- Part of the hand clamp that locks a drilling machine's column: it holds the draw nut at its distance from the clamp ring's lug.
- Datum: the draw screw's axis, and the lug's outer face as zero.
- Lug: ductile iron, 40 mm wide, 45 mm high, 19 mm thick, with a 22 mm hole on the axis. It can be tapped.
- Draw nut: body 27.75 mm in diameter and 28 mm long; notched flange 45 mm across (twelve notches, 6.6 mm wide and 4.9 mm deep), whose underside must sit at 44 mm. It is turned by notches to take up wear.
- An M6 screw locks the nut through a notch. It runs on into the lug, 13.5 mm toward the column and 16 mm above the axis.
- Load: 12 kN of screw pull, pressing nut and lug together.
- Room: the clamp ring begins 25 mm from the axis on the column's side; its fillet into the lug, of 6.5 mm radius, begins 20.2 mm from the axis.
- Chips and coolant. 300 pieces a year.

The nut's 28 mm body cannot enter the lug's 22 mm hole, so it needs a seat of its own, 44 mm out. I make that a plain block of C45, milled and drilled, then blackened against the coolant. It covers the lug's face, 40 x 45 mm, and so stays clear of the ring.

A 28 mm bore runs right through: it guides the nut's body with 0.25 mm of play and lets the screw pass. The pull only compresses the block. It is pressed hardest under the nut's flange, where about 590 mm² bear between the notches, the counterbore and the block's sides: 12,000 / 590 = 20 N/mm². Across the counterbore the whole block has about 1,055 mm²: 12,000 / 1,055 = 11 N/mm². C45 yields only above 300 N/mm².

The nut's locking screw passes through a 6.6 mm hole. A second M6 in the opposite corner holds the block to the lug, so that it stays put while the nut is set. The nut's flange sweeps over that screw, so its head lies in a counterbore 7 mm deep, 1 mm below the face.

The part in build123d (millimetres):

```python
"""Nut block. z runs out from the lug's face along the draw screw's axis; x points toward the column, y down."""

from collections import namedtuple
from math import hypot
from build123d import *

CUT = Mode.SUBTRACT
CLEAR = {3: 3.4, 4: 4.5, 5: 5.5, 6: 6.6, 8: 9, 10: 11, 12: 13.5, 16: 17.5, 20: 22, 24: 25}
COUNTERBORE = {4: 8, 5: 10, 6: 11, 8: 15, 10: 18, 12: 20, 16: 26, 20: 33}
Screws = namedtuple("Screws", "d length places")
RING_SCREW_D = 20
RING_LUG_W = 40
RING_LUG_H = 45
NUT_BLOCK_L = 44
DrawNut = namedtuple("DrawNut", "thread body flange notch_r")
DRAW_FLANGE = 6
RING_STOP = (13.5, 16)
RING_NUT_SIZE, NUT_BLOCK_SINK = DrawNut(RING_SCREW_D, 28, 45, hypot(*RING_STOP)), 7
RING_NUT_SCREWS = Screws(6, 60, [Pos(RING_STOP[0], -RING_STOP[1], NUT_BLOCK_L + DRAW_FLANGE)])  # locks the nut; its head also ends the draw screw's turn when the clamp is released
NUT_BLOCK_SCREWS = Screws(6, 50, [Pos(-RING_STOP[0], RING_STOP[1], NUT_BLOCK_L - NUT_BLOCK_SINK)])


def outline(points, plane=Plane.XY, r=0):
    with BuildSketch(plane) as sketch:
        Polygon(*points, align=None)
        if r:
            fillet(sketch.vertices(), r)
    return sketch.sketch


def prism(points, plane, start, end, mode=Mode.ADD, r=0):
    extrude(outline(points, plane.offset(start), r), end - start, dir=plane.z_dir, mode=mode)


def corners(u0, u1, v0, v1):
    return [(u0, v0), (u1, v0), (u1, v1), (u0, v1)]


def block(x0, x1, y0, y1, z0, z1, mode=Mode.ADD, r=0, on=Location()):
    """A box between planes; r rounds its edges along z."""
    prism(corners(x0, x1, y0, y1), Plane(on), z0, z1, mode, r)


def pad(width, height, z0, z1, mode=Mode.ADD, r=0, on=Location()):
    block(-width / 2, width / 2, -height / 2, height / 2, z0, z1, mode, r, on)


def boss(d, z0, z1, *places, mode=Mode.ADD):
    """A cylinder from z0 to z1 of each place."""
    with Locations(*(place * Pos(0, 0, (z0 + z1) / 2) for place in places or [Location()])):
        Cylinder(d / 2, abs(z1 - z0), mode=mode)


def bore(d, z0, z1, *places):
    boss(d, z0, z1, *places, mode=CUT)


def drilled(screws, on=Location(), sunk=0):
    """Clearance holes for the screws, with counterbores where their heads are sunk."""
    places = [on * place for place in screws.places]
    bore(CLEAR[screws.d], -screws.length, 0, *places)
    if sunk:
        bore(COUNTERBORE[screws.d], 0, sunk, *places)


with BuildPart() as part:
    pad(RING_LUG_W, RING_LUG_H, 0, NUT_BLOCK_L, r=1)
    bore(RING_NUT_SIZE.body, 0, NUT_BLOCK_L)
    drilled(RING_NUT_SCREWS)
    drilled(NUT_BLOCK_SCREWS, sunk=NUT_BLOCK_SINK)

result = part.part
```
